In a small centrifuge the motor stands on soft mounts and pokes up through the floor of the rotor's bowl. This part closes the gap round it, so that spilt samples and cleaning liquid stay off the electronics beneath.

Heights are from the bowl's floor, in mm.
- Bowl: a rigid plastic collar round the hole, bore 69, outside 74, from 2.8 below the floor to 6 above it.
- Motor: a smooth cylinder 57 across, on the same axis, straight up to height 28.
- The motor sways about 2.5 to any side and can lift 2. The part must follow without stiffening the mounts, three rubber buffers 15 across with 12 of rubber in height.
- The rotor turns overhead. Up to height 29 it stays outside radius 80.
- Detergent and 70% ethanol daily.
- Fitted from above by hand, after the bowl has been lowered over the motor.
- Yearly need: 4,000.

A seal that moves 2.5 mm with the motor has to be rubber, and EPDM stands ethanol and detergent. It is compression moulded in one piece.

The skirt plugs into the collar. It is 1.8 thick and 69.8 across in a 69 bore. Nothing backs it from within, so the collar makes the whole ring 0.8 smaller, about 1%, and hardly thins its wall. In EPDM of 3 MPa that presses it on the bore with about 2 kPa: light, but enough against liquid a few mm deep while the motor stands still. A barb below, 0.7 proud of the skirt, snaps under the collar's lower edge and keeps the boot from lifting. It is small enough to strip out of the mould. A flange covers the collar's rim, so liquid runs off outside it. There it turns down in a lip 1.8 thick and 5 high. At full sway the wall above pulls with 11 N, as worked out below, while 2 kPa on 69 x 8.8 of bore comes to only about 1 N: without the lip the skirt would come away from the collar behind the motor. The collar holds the lip back.

At the top a bead grips the motor from height 22 to 28. Its bore is 55.2 on a 57 mm motor, a stretch of 3%. Alone that holds with only 2 x 3 MPa x 3% x 14 mm2 = 2.5 N, and the bead would open behind the motor as it sways. So a cable tie 3.6 wide and 300 long clamps it, in a groove 4 wide. The tie is pulled tight by hand before the rotor goes on, and its tail is cut off at the head: about 100 is left over, enough to reach the rotor. The tie itself is cut before the bowl is lifted off. It belongs on the assembly's parts list.

Between them runs a wall 0.8 thick, which bows outward over a length of about 20. It has to give as the motor moves, and sheds drips outward. At full sway and lift its ends stand about 18 apart, so it unbends and is not stretched. The mould's outer halves part sideways round the bow, and the skirt stretches by 15% to come off the core. The skirt stands more than 4 mm from the motor, so a full sway does not press the two together.

The wall is thin and long for the sake of the mounts. In shear it has π x 36 x 0.8 / 20 = 4.5 mm times the rubber's shear modulus, against 3 x 177 / 12 = 44 mm for the mounts: it adds a tenth of their stiffness. With a shear modulus of 1 MPa it pulls with 4.5 x 1 x 2.5 = 11 N at full sway. A straight wall 2.1 thick and 8.6 long would have π x 31.5 x 2.1 / 8.6 = 24 mm and add about half the mounts' stiffness. It would also outpull a bead without a tie, which is only 0.9 small on the radius, and open it behind the motor at less than 1 mm of the 2.5 sway.

CAD program (CadQuery, mm):

```python
"""Motor boot. Drawn as moulded: the bowl's collar makes its skirt about 1% smaller, and the motor stretches its bead by 3%."""

import cadquery as cq

WALL = 2.8
COLLAR_R = 37
COLLAR_H = 6
MOTOR_D = 57

seat, neck, top = COLLAR_R - 2.1, MOTOR_D / 2 - 0.9, COLLAR_H + 1.8
rim = COLLAR_R + 1.8  # outside of the lip and of the wall's bow
outline = (
    cq.Sketch()
    .polygon([
        (seat - 1.8, -5.5), (seat - 0.5, -5.5), (seat + 0.7, -WALL - 0.5), (seat + 0.7, -WALL), (seat, -WALL), (seat, COLLAR_H),
        # flange, with a lip that the collar holds back
        (COLLAR_R, COLLAR_H), (COLLAR_R, COLLAR_H - 5), (rim, COLLAR_H - 5), (rim, top),
        # outside of the bowed wall
        (seat - 0.4, top), (rim, 12.3), (rim, 15.7), (neck + 3.2, 22.5),
        # bead, with a groove for a cable tie 3.6 wide
        (neck + 3.2, 23), (neck + 2, 23), (neck + 2, 27), (neck + 3.2, 27), (neck + 3.2, 28), (neck, 28), (neck, 22),
        # inside of the wall, 0.8 from its outside
        (neck + 2.6, 22), (rim - 0.8, 15.3), (rim - 0.8, 12.6), (seat - 1.8, top - 0.3), (seat - 1.8, -5.5),
    ])
    # the bends between the collar and the bead
    .vertices(cq.selectors.BoxSelector((0, COLLAR_H + 0.4, -1), (COLLAR_R + 2, 22.2, 1)))
    .fillet(1)
)

boot = cq.Workplane("XZ").placeSketch(outline).revolve(360, (0, 0, 0), (0, 1, 0))

result = boot
```
